Two parallel 12 mm side plates form a robot's upper arm, and near the shoulder, below the walls that join them further up, something has to keep them 96 mm apart. Each plate has a hole for a countersunk M5 screw at the same point, 66 mm ahead of the shoulder axis and 6 mm below it. The swivel's peak torque pushes the arm sideways with about 220 N at the tool, of which this piece sees a part as push or pull; 250 a year are wanted, for indoor use in coolant mist.

The working load is a few hundred newtons at most, so the screws decide the size. An M5 pulls with about 6 kN. On a 12 mm bar with a 5 mm thread in its end, the ring that is left measures 93 mm², which makes 64 MPa, comfortable for 6061.

Bright bar comes at 12 mm, so the outside needs no cutting. The lathe faces both ends to a length of 96 mm and taps them, and that length is the only size that matters, since it sets the plates' distance. The threads are 15 mm deep, enough for a 25 mm screw that has passed 12 mm of plate. Both ends are broken 0.5 mm.

CAD program (CadQuery, mm):

```python
"""Arm pillar."""

import cadquery as cq

THREAD = {2.5: (0.45, 2.05, 2.9, 4.5, 2), 3: (0.5, 2.5, 3.4, 5.5, 2.5), 4: (0.7, 3.3, 4.5, 7, 3), 5: (0.8, 4.2, 5.5, 8.5, 4),
          6: (1, 5, 6.6, 10, 5), 8: (1.25, 6.8, 9, 13, 6), 10: (1.5, 8.5, 11, 16, 8)}
PLATE_W = 48


def tapped(body, face, d, deep):
    """A blind thread, with its tap drill two pitches deeper."""
    pitch, drill = THREAD[d][:2]
    return body.faces(face).workplane().cboreHole(drill, d, deep, depth=deep + 2 * pitch)


half = PLATE_W
d = 12

part = cq.Workplane("XY").cylinder(2 * half, d / 2).faces("|Z").edges().chamfer(0.5)
for end in (">Z", "<Z"):
    part = tapped(part, end, 5, 15)

result = part
```
